Between a servo motor and the grease-filled reducer above it, both hanging on one vertical axis in a robot's base, sits this connecting part; it carries the 5.4 kg motor and 12 N·m of peak torque. The motor has a 110 mm square frame, a pilot of 95 × 5 mm, four M8 screws on a 130 mm circle at the corners and a 19 mm shaft, 55 mm long, whose end must stand 33 mm inside the reducer's face; the reducer offers a 126 mm bore, an O-ring of 130 mm bore in its face and eight M6 threads on a 147 mm circle, 12° either side of the middle of each motor side. Grease must stay out of the motor yet be refillable from below, beside the motor, and the assembled drive is lowered through a 160 mm bore; 300 are needed a year.

The shaft sets the thickness: 55 − 33 = 22 mm. The bore it is lowered through sets the outside, 158 mm, which leaves 1 mm all round. Everything that must run true shares one axis, so I turn the part from 6061 and drill it afterwards.

A spigot 2.5 mm high centres it in the reducer, and a 95 mm recess, 5.5 mm deep, centres the motor with 0.5 mm to spare under its pilot. Between them a 35 mm seat, 7 mm deep, takes a lip seal on the shaft.

The M8 threads lie under the O-ring's track. I keep them blind, 15 mm deep, and their drill stops about 3 mm short of the sealing face at its full diameter, and about 1 mm at its point.

For grease, an M8 × 1 port has its centre 60.5 mm from the axis, 5.5 mm outside the motor's side. A 3 mm way leads from it through the spigot, inside the O-ring.

The model, in build123d:

```python
"""Shoulder motor flange."""

import math
from dataclasses import dataclass
from build123d import *

UP = (0, 0, 1)
DOWN = (0, 0, -1)
UNDER = (Align.CENTER, Align.CENTER, Align.MAX)
CUT = Mode.SUBTRACT
PITCH = {3: 0.5, 4: 0.7, 5: 0.8, 6: 1, 8: 1.25, 10: 1.5, 12: 1.75}  # ISO 261 coarse threads
CLEAR = {3: 3.4, 4: 4.5, 5: 5.5, 6: 6.6, 8: 9, 10: 11, 12: 14}  # ISO 273 clearance holes
LEAD_IN = 0.5  # chamfer on bores and spigots
SPIGOT_PLAY = 0.03  # off the diameter of a spigot in its H7 bore
WEB_R = 3  # radius in the corners inside the robot's sand castings; not used in this part


def sin(degrees):
    return math.sin(math.radians(degrees))


def cos(degrees):
    return math.cos(math.radians(degrees))


def ring(d, count, z, start=0, x=0, y=0):
    """Points evenly spaced on a circle."""
    return [(x + d / 2 * cos(start + 360 * k / count), y + d / 2 * sin(start + 360 * k / count), z) for k in range(count)]


@dataclass
class Holes:
    """Like holes: their mouths, the way out of the metal, and the depth of the full diameter or the thread."""

    note: str
    points: list
    out: tuple
    d: float
    depth: float
    kind: str = "drill"  # or "tap", "ream"
    blind: bool = False
    seat: tuple = (0, 0)  # counterbore: diameter, depth
    cone: float = 0  # diameter of a 90 degree countersink
    fine: float = 0  # pitch of a fine thread

    @property
    def pitch(self):
        return self.fine or PITCH[self.d]

    @property
    def core(self):
        return round(self.d - self.pitch + 0.01, 1)

    @property
    def drilled(self):
        return self.depth + (3 * self.pitch if self.blind and self.kind == "tap" else 0)

    def places(self, lift=0):
        """Where a screw's head bears, its z out of the hole."""
        return [Plane(Vector(p) + Vector(self.out) * (lift - self.seat[1]), z_dir=self.out).location for p in self.points]

    def threads(self):
        return [{"male": False, "d": self.d, "pitch": self.pitch, "from": list(p), "to": list(Vector(p) - Vector(self.out) * self.depth)} for p in self.points]


def drill(*tables):
    """Cuts these holes into the part that is being built."""
    for holes in tables:
        with Locations(*holes.places(holes.seat[1])):
            Cylinder(holes.d / 2, holes.depth, align=UNDER, mode=CUT)
            if holes.drilled > holes.depth:
                Cylinder(holes.core / 2, holes.drilled, align=UNDER, mode=CUT)
            if holes.seat[0]:
                Cylinder(holes.seat[0] / 2, holes.seat[1], align=UNDER, mode=CUT)
            if holes.cone:
                Cone(holes.d / 2, holes.cone / 2, (holes.cone - holes.d) / 2, align=UNDER, mode=CUT)


def section(*points, plane=Plane.XZ):
    """A closed outline, by default as (radius, z) for a turned piece."""
    with BuildSketch(plane) as sketch:
        Polygon(*points, align=None)
    return sketch.sketch


@dataclass(frozen=True)
class Servo:
    frame: float
    length: float  # behind the face, with brake and encoder
    flange: float
    pilot: float
    pilot_h: float
    circle: float
    screw: int
    shaft: float
    shaft_l: float
    key: tuple  # width, length
    brake: float = 0

    @property
    def outlets(self):
        """Where the power and the encoder cable leave their plugs."""
        x = self.frame / 2 + PLUG_H
        return (x, 0, ENCODER_L + PLUG_L / 2 + 2 - self.length), (x, 0, ENCODER_L / 2 - self.length)


ENCODER_L, PLUG_H, PLUG_L = 24, 16, 20
SHOULDER_SERVO = Servo(110, 165, 12, 95, 5, 130, 8, 19, 55, (6, 25))  # 1.2 kW


@dataclass(frozen=True)
class Reducer:
    """Its flange seats on z = 0, the output looks up and the input down."""

    size: int
    ratio: int
    rating: tuple  # torque, and the tilting moment that its main bearing allows, in N m
    flange: tuple  # diameter, thickness
    bolts: tuple  # circle, count, thread
    body: float
    depth: float  # of the body under the seat
    face: float  # height of the output face
    output: float
    output_bolts: tuple  # circle, count, thread, depth
    servo: Servo = None  # a hollow unit has none
    motor_flange: tuple = None  # spigot, thickness, screw circle, thread, bore of the O-ring
    proud: float = 4  # how far the output stands out of the housing
    port_side: int = 1  # the motor flange's grease port lies on this side in x

    @property
    def cup(self):
        return self.size * 2.54 / 2

    @property
    def motor_z(self):
        return -self.depth - self.motor_flange[1]

    @property
    def shaft_end(self):
        return self.motor_z + self.servo.shaft_l

    @property
    def hub_end(self):
        return self.shaft_end + HUB_LIP

    @property
    def pressure_ring(self):
        """Bore and outside of the steel ring under the output screws' heads."""
        circle, _, thread, _ = self.output_bolts
        width = CLEAR[thread] + 2 * RING_WEB
        return circle - width, circle + width

    @property
    def ring_seat(self):
        return self.pressure_ring[1] + 1

    @property
    def well(self):
        """The cored way to the output screws, through the first arm's hub."""
        return self.ring_seat + 2 * WEB_R + 1

    def flange_holes(self):
        circle, count, thread = self.bolts
        return Holes("Flange screws", ring(circle, count, self.flange[1], 180 / count), UP, CLEAR[thread], self.flange[1])

    def output_holes(self):
        circle, count, thread, depth = self.output_bolts
        return Holes("Output screws", ring(circle, count, self.face, 180 / count), UP, thread, depth, "tap")

    def input_points(self, z):
        """The motor flange's screws stand in pairs beside the motor's four sides."""
        return ring(self.motor_flange[2], 4, z, 12) + ring(self.motor_flange[2], 4, z, -12)

    def input_holes(self):
        if self.servo:
            return Holes("Motor flange screws", self.input_points(-self.depth), DOWN, self.motor_flange[3], 17, "tap")
        return Holes("Pulley screws", ring(HOLLOW_CIRCLE, 6, -HOLLOW_END), DOWN, 3, 4.5, "tap")


SHOULDER_GEAR = Reducer(80, 81, (784, 2150), (190, 16), (175, 16, 8), 160, 42, 32, 140, (104, 12, 10, 20), SHOULDER_SERVO, (126, 22, 147, 6, 130))
HOLLOW_END = 33.5
HOLLOW_CIRCLE = 35.5
SPIGOT_H = 2.5
SEAL_D = 35
SEAL_W = 7
HUB_LIP = 3
PORT_THREAD, PORT_PITCH, PORT_DEPTH, PORT_WAY, PORT_OFFSET = 8, 1, 11, 3, 5.5  # the way runs on into the grease room; offset: from the motor's side
RING_WEB = 4.5


def motor_flange_holes(gear):
    thick, servo = gear.motor_flange[1], gear.servo
    port = gear.port_side * (servo.frame / 2 + PORT_OFFSET), 0, -thick
    return [
        Holes("Reducer screws", gear.input_points(-thick), DOWN, CLEAR[gear.motor_flange[3]], thick),
        Holes("Motor screws", ring(servo.circle, 4, -thick, 45), DOWN, servo.screw, 2 * servo.screw - 1, "tap", True),
        Holes("Grease port", [port], DOWN, PORT_THREAD, PORT_DEPTH, "tap", True, fine=PORT_PITCH),
        Holes("Grease way", [port], DOWN, PORT_WAY, thick + SPIGOT_H),
    ]


def motor_flange_profiles(gear):
    """Outside and inside as (radius, z), from the reducer's side to the motor's."""
    (spigot, thick, *_), servo, c = gear.motor_flange, gear.servo, LEAD_IN
    rim, spigot, seal, neck, pilot = gear.body / 2 - 1, (spigot - SPIGOT_PLAY) / 2, SEAL_D / 2, servo.shaft / 2 + 2, servo.pilot / 2
    seal_z, pilot_z = SPIGOT_H - SEAL_W, servo.pilot_h + 0.5 - thick
    outside = [(spigot - c, SPIGOT_H), (spigot, SPIGOT_H - c), (spigot, 0), (rim - c, 0), (rim, -c), (rim, c - thick), (rim - c, -thick)]
    inside = [(seal + c, SPIGOT_H), (seal, SPIGOT_H - c), (seal, seal_z), (neck, seal_z), (neck, pilot_z), (pilot, pilot_z), (pilot, c - thick), (pilot + c, -thick)]
    return outside, inside


gear = SHOULDER_GEAR

outside, inside = motor_flange_profiles(gear)
with BuildPart() as flange:
    revolve(section(*outside, *inside[::-1]), Axis.Z)
    drill(*motor_flange_holes(gear))

result = flange.part
```
